The rim of a steam vessel's lid has to join the dome to its fastenings and carry the gasket. Radii are from the lid's axis, heights from the rim's underside.

The dome's edge, 5 mm thick and 200 in inside radius, stands on top. Eight lugs, two hinge arms and a grip meet the outside at radius 223. The lugs' bolts pull at radius 238.

The silicone gasket has a forked root, 10.8 wide and 8 high, centred on radius 213. It must stay in when the lid is opened, yet come out by hand for replacement. Its bead hangs 4.5 below. Shut, the rim stands 3 above the vessel's flat land.

Steam at 2.2 bar and 134 °C acts out to the bead, a thrust of 31 kN, and the gasket adds about 6 kN. Expect descaling acid. Volume is 1,500 a year.

Cutting this ring from plate would waste the whole centre. So 304 bar is rolled to a hoop, butt welded and turned all over, which also makes the groove true to the axis.

The section runs from radius 200, level with the dome's inside, to 223, where lugs and arms are welded. It is 22 mm high.

The groove is a dovetail, 10 mm wide at the mouth, 11.4 at the bottom and 8 deep. The gasket's 10.8 mm root is squeezed through the mouth and opens behind it. It holds without glue and can be pulled out.

The bolts pull about 35 mm outside the dome's wall, which tries to twist the ring. The 14 mm of solid metal above the groove and the dome's edge resist that together. The pressure test has to prove it.

The outer corners are chamfered 1 mm.

The model, in CadQuery:

```python
"""Lid ring."""

import cadquery as cq

BORE_R = 200
RING_R = 223
LID_H = 22
GROOVE_IN = 208
GROOVE_OUT = 218
GROOVE_H = 8
DOVETAIL = 0.7
LID_RING = [(BORE_R, 0), (GROOVE_IN, 0), (GROOVE_IN - DOVETAIL, GROOVE_H), (GROOVE_OUT + DOVETAIL, GROOVE_H), (GROOVE_OUT, 0), (RING_R - 1, 0), (RING_R, 1),
            (RING_R, LID_H - 1), (RING_R - 1, LID_H), (BORE_R, LID_H)]

result = (
    cq.Workplane("XZ")
    .polyline(LID_RING)
    .close()
    .revolve(360, (0, 0, 0), (0, 1, 0))
)
```
